- Closes the rear of a robot servo motor over its encoder and carries the encoder's connector.
- Datum: the end plate's flat rear face and the shaft axis. A flat gasket, 1.6 mm when squeezed, lies between plate and cover.
- Four M4 threads in the plate, on a 121 mm circle at 45° to the connector side.
- Inside: fixed posts reach 50 mm from the axis in the first 7 mm. Behind them the encoder is 80 mm across, and its wire loop reaches 39 mm from the plate.
- Connector: 38.1 mm square flange, four M3 screws 29.4 mm apart, back 28.6 mm across. Its axis is 22 mm from the plate, and its gasket needs a flat seat 68 mm from the motor axis.
- IP67, shop grease and knocks.
- 3,000 a year.

The cover is a closed pot with one machined face, and 3,000 a year carry a die, so it is die-cast in A380 with 3 mm walls.

The posts set the inside radius: 52 mm at the mouth. Draft is 1° outside and 1.5° inside. The height of 41.4 mm leaves the wire loop clear of the floor and gives the connector's 38.1 mm flange a full seat.

A lobe 44 mm wide brings the wall out to the connector. It is cast 1.2 mm proud and milled flat at 68 mm, because a drafted skin would not seal. The wall there is about 7 mm thick, so the M3 holes stop at 5.8 mm and no thread opens a leak into the encoder.

At the mouth a 5 mm rim widens to 59 mm radius, with four ears for the M4 screws. It gives the gasket a broad, stiff land. The rim face stays as cast, since the gasket takes up its unevenness.

The model, in CadQuery:

```python
"""Encoder cover. Its origin is on the shaft axis at the mouth, 1.6 mm from the plate's face; the floor lies toward -Z, the connector toward -Y."""

import math
import cadquery as cq

FACE_Z = 274  # the motor's front face; this level and ENCODER_Z count from the outside of the cover's floor
FLANGE_T, FRAME_L, BRACKET_L, PLATE_T = 18, 161, 47, 5
FRAME_Z = FACE_Z - FLANGE_T - FRAME_L
PLATE_Z = FRAME_Z - BRACKET_L
STOCK, DRAFT, CORE_DRAFT = 0.5, 1, 3  # taken off the lobe's wall at the mouth; draft of the outside and of the rim in degrees (the inside has 1.5 times DRAFT)
CLEAR = {3: 3.4, 4: 4.5, 5: 5.5, 6: 6.6, 10: 11}
SEAT_M = 3
ENCODER_SHELL = (38.1, 29.4, 31.75, 19, 28.6, 10)
SHELL_PLAY = 1.2
COVER_R = 55
COVER_WALL = 3
COVER_RIM_R = 59
COVER_RIM_T = 5
COVER_PCD = 121
COVER_M = 4
COVER_EAR_R = 6
COVER_GASKET_SET = 1.6
COVER_H = PLATE_Z - PLATE_T - COVER_GASKET_SET
ENCODER_Y, ENCODER_Z, LOBE_W, LOBE_WALL, LOBE_THREAD = 68, 21, 44, 7.5, 5.8  # the receptacle's screws end in the wall


def polar(r, angle):
    return r * math.cos(math.radians(angle)), r * math.sin(math.radians(angle))


def circle_of(pcd, count, start=0):
    return [polar(pcd / 2, start + k * 360 / count) for k in range(count)]


def corners(w, h):
    return [(sx * w / 2, sy * h / 2) for sx, sy in ((1, 1), (-1, 1), (-1, -1), (1, -1))]


COVER_HOLES = circle_of(COVER_PCD, 4, 45)
ENCODER_HOLES = corners(ENCODER_SHELL[1], ENCODER_SHELL[1])


def cover_outline(r, lobe_w, lobe_y, ears=False):
    s = (
        cq.Sketch()
        .push([(0, -lobe_y / 2)])
        .rect(lobe_w, lobe_y)
        .reset()
        .vertices()
        .fillet(2.5)
        .reset()
        .circle(r)
    )
    if ears:
        s = s.push(COVER_HOLES).circle(COVER_EAR_R).reset()
    return (
        s.clean()
        .reset()
        .vertices()
        .filter(lambda v: abs(math.hypot(v.X, v.Y) - r) < 0.01 and abs(v.Y) > 1)
        .fillet(2)
        .reset()
    )


def cast_cover():
    """The encoder cover, from its mouth down"""
    lobe_y = ENCODER_Y + 1.2
    body = (
        cq.Workplane("XY")
        .placeSketch(cover_outline(COVER_R, LOBE_W, lobe_y))
        .extrude(-COVER_H, taper=DRAFT)
        .faces("<Z")
        .edges()
        .fillet(1.5)
    )
    rim = (
        cq.Workplane("XY")
        .placeSketch(cover_outline(COVER_RIM_R, LOBE_W + 6, lobe_y + 0.3, ears=True))
        .extrude(-COVER_RIM_T, taper=CORE_DRAFT)
    )
    room = (
        cq.Workplane("XY")
        .placeSketch(cover_outline(COVER_R - COVER_WALL, LOBE_W - 2 * COVER_WALL, ENCODER_Y - LOBE_WALL + STOCK))
        .extrude(COVER_WALL - COVER_H, taper=1.5 * DRAFT)
        .faces("<Z")
        .edges()
        .fillet(1)
    )
    return body.union(rim).cut(room)


# A place on the connector side: its z points outward, its y toward the cover's mouth.
seat = cq.Workplane("XZ", origin=(0, -ENCODER_Y, ENCODER_Z - COVER_H))

result = (
    cast_cover()
    .pushPoints(COVER_HOLES)
    .hole(CLEAR[COVER_M])
    .cut(seat.rect(2 * LOBE_W, 2 * COVER_H).extrude(3))
    .copyWorkplane(seat)
    .pushPoints([(0, 0)])
    .hole(ENCODER_SHELL[4] + SHELL_PLAY, LOBE_WALL + 2)
    .pushPoints(ENCODER_HOLES)
    .hole(SEAT_M, LOBE_THREAD)
)
```
